Along the back of the little finger, a glove needs a flexible guide that carries 850 nm light from fingertip to hand and changes what it passes as the finger bends. It joins two firm ends of clear silicone, 13 × 5 mm in section with a channel 9 mm wide and 1.2 mm deep along the top. Their mating faces are hollow arcs 3 mm deep, with the deepest points 96 mm apart.

Measured from the rear one, the finger's joints lie at 36, 71 and 89 mm. A band at 62 mm has a window of 13.5 × 5.5 mm, relieved to 5.8 mm high over its middle 9 mm, through which the guide slides. At rest the last two joints are bent 3 and 6 degrees. A fist stretches the guide by 22 mm while it rubs on bare skin, and the patient's weak finger should feel less than 3 N. 100 are needed each year.

Stretching 22 mm in 96 mm is 23 %, so stiffness decides the material. With 54 mm² of section, plain 50 Shore A silicone (2.2 MPa) would pull with 27 N. The same clear compound softened with gel to 0.13 MPa pulls with 1.6 N, before friction. A slip coat keeps the friction down.

I cast it in a shut mould directly onto the two firm ends. It fills their hollow arcs, which gives about 15 % more bonded length than a square joint. The mould has the resting finger's 3 and 6 degree bends.

The section continues that of the ends: a 3.8 mm core between two rims, each 2 mm wide and 5 mm high. Only the rims run in the band's window, with 0.25 mm of play all round. On the core stand nine domes, 7 mm across and 1.1 mm high, at 10 mm pitch. Their tops lie 0.1 mm below the rims, which protect them from rubbing.

The part in CadQuery (millimetres):

```python
"""Little strip, placed as it lies on the hand. Stations along it count from the root face, where the light leaves the rear firm end:
17 behind the deepest point of the rear seam, from which the brief measures."""

import math
import cadquery as cq

POSE = cq.Location((0, 0, -35), (0, 1, 0), -14)
knuckle, aim = (84, 41, 74), (10, 5, -38)
links, bends, sizes = (35, 17, 20), (0, 3, 6), (17, 15)
root, clamp, outer, tip = 53, 13, 9, 20
lenses = (27, 10, 9)
STRIP_W, STRIP_T = 13, 5
CHANNEL_W, CORE_T = 9, 3.8  # two rims guard the lenses and run in the band's window
LENS_D, LENS_H = 7, 1.1
BEND_REACH = (12, 10, 3)  # half the length of the curve over each joint
SEAM_DEPTH, SEAM_LAND = 3, 0.4  # the seam is an arc: the firm end runs out in a horn along each edge of the span
RING_L = 5
NECK = 1.5  # from the strip to the finger at the band
CLAMP_L = 8

depth = NECK + sizes[0] / 2  # from the finger's axis to the strip's underside


def pos(x, y, z):
    return cq.Location((x, y, z))


def rot(axis, angle):
    return cq.Location((0, 0, 0), axis, angle)


def course():
    """The strip's underside from root face to tip face, as (length, angle) of straights and arcs."""
    spans, legs, used = (root, *links[:-1], tip), [], 0
    for span, bend, reach in zip(spans, bends, BEND_REACH):
        half = math.tan(math.radians(bend / 2))
        legs += [(span - used + depth * half - reach, 0), (reach * math.radians(bend) / half if bend else 2 * reach, bend)]
        used = reach - depth * half
    return legs + [(spans[-1] - used, 0)]


def length(legs):
    return sum(run for run, _ in legs)


def station(legs, s):
    """Place s along a path of straights and arcs that starts along X and curves toward -Z."""
    place = pos(0, 0, 0)
    for k, (run, bend) in enumerate(legs):
        step = s if s <= run or k == len(legs) - 1 else run
        if bend:
            radius = run / math.radians(bend)
            place = place * pos(0, 0, -radius) * rot((0, 1, 0), bend * step / run) * pos(0, 0, radius)
        else:
            place = place * pos(step, 0, 0)
        s -= step
        if abs(s) < 1e-9:
            break
    return place


def band(legs, start, end, low, high):
    """Side view of a layer that follows such a path, between two stations and two heights."""
    marks = [(start, 0)]
    for k, (_, bend) in enumerate(legs):
        if bend:
            marks += [(length(legs[:k]), 0), (length(legs[: k + 1]), bend)]
    marks += [(end, 0)]

    def spot(s, z):
        return (station(legs, s) * pos(0, 0, z)).toTuple()[0][::2]

    pieces = [(a, b, bend) for (a, _), (b, bend) in zip(marks, marks[1:])]
    side = cq.Workplane("XZ").moveTo(*spot(start, low))
    for a, b, bend in pieces:
        if bend:
            side = side.threePointArc(spot((a + b) / 2, low), spot(b, low))
        else:
            side = side.lineTo(*spot(b, low))
    side = side.lineTo(*spot(end, high))
    for a, b, bend in reversed(pieces):
        if bend:
            side = side.threePointArc(spot((a + b) / 2, high), spot(a, high))
        else:
            side = side.lineTo(*spot(a, high))
    return side.close()


def lens():
    """Origin on the strip's underside."""
    radius = (LENS_D**2 / 4 + LENS_H**2) / (2 * LENS_H)
    cap = (
        cq.Workplane("XY")
        .box(2 * LENS_D, 2 * LENS_D, LENS_D, centered=(True, True, False))
        .translate((0, 0, CORE_T - 0.4))
    )
    return cq.Workplane("XY").sphere(radius).translate((0, 0, CORE_T + LENS_H - radius)).intersect(cap)


def horns():
    """What a firm end takes from the span. Origin on the seam's deepest point, X into the span."""
    edge = STRIP_W / 2
    land = edge - SEAM_LAND
    return (
        cq.Workplane("XY", origin=(0, 0, -1))
        .moveTo(-SEAM_DEPTH, -edge)
        .lineTo(SEAM_DEPTH, -edge)
        .lineTo(SEAM_DEPTH, -land)
        .threePointArc((0, 0), (SEAM_DEPTH, land))
        .lineTo(SEAM_DEPTH, edge)
        .lineTo(-SEAM_DEPTH, edge)
        .close()
        .extrude(STRIP_T + 2)
    )


def seams(legs):
    """Stations of the two seams, each at its deepest point."""
    return clamp + CLAMP_L / 2, length(legs) - tip + outer - RING_L / 2


def make_strip():
    """The soft span. Origin under the middle of the root face, X toward the fingertip."""
    legs = course()
    (start, end), (first, pitch, count) = seams(legs), lenses
    strip = band(legs, start - 1, end + 1, 0, STRIP_T).extrude(STRIP_W / 2, both=True)
    strip = strip.cut(band(legs, start - 2, end + 2, CORE_T, STRIP_T + 1).extrude(CHANNEL_W / 2, both=True))
    dome = lens().val()
    for k in range(count):
        strip = strip.union(cq.Workplane(obj=dome.moved(station(legs, first + k * pitch))))
    horn = horns().val()
    for seam in (station(legs, start), station(legs, end) * rot((0, 0, 1), 180)):
        strip = strip.cut(cq.Workplane(obj=horn.moved(seam)))
    return strip


yaw, pitch, roll = aim
bone = pos(*knuckle) * rot((0, 0, 1), yaw) * rot((0, 1, 0), pitch) * rot((1, 0, 0), roll)
at_root = POSE * bone * pos(-root, 0, depth)

result = cq.Workplane(obj=make_strip().val().moved(at_root))
```
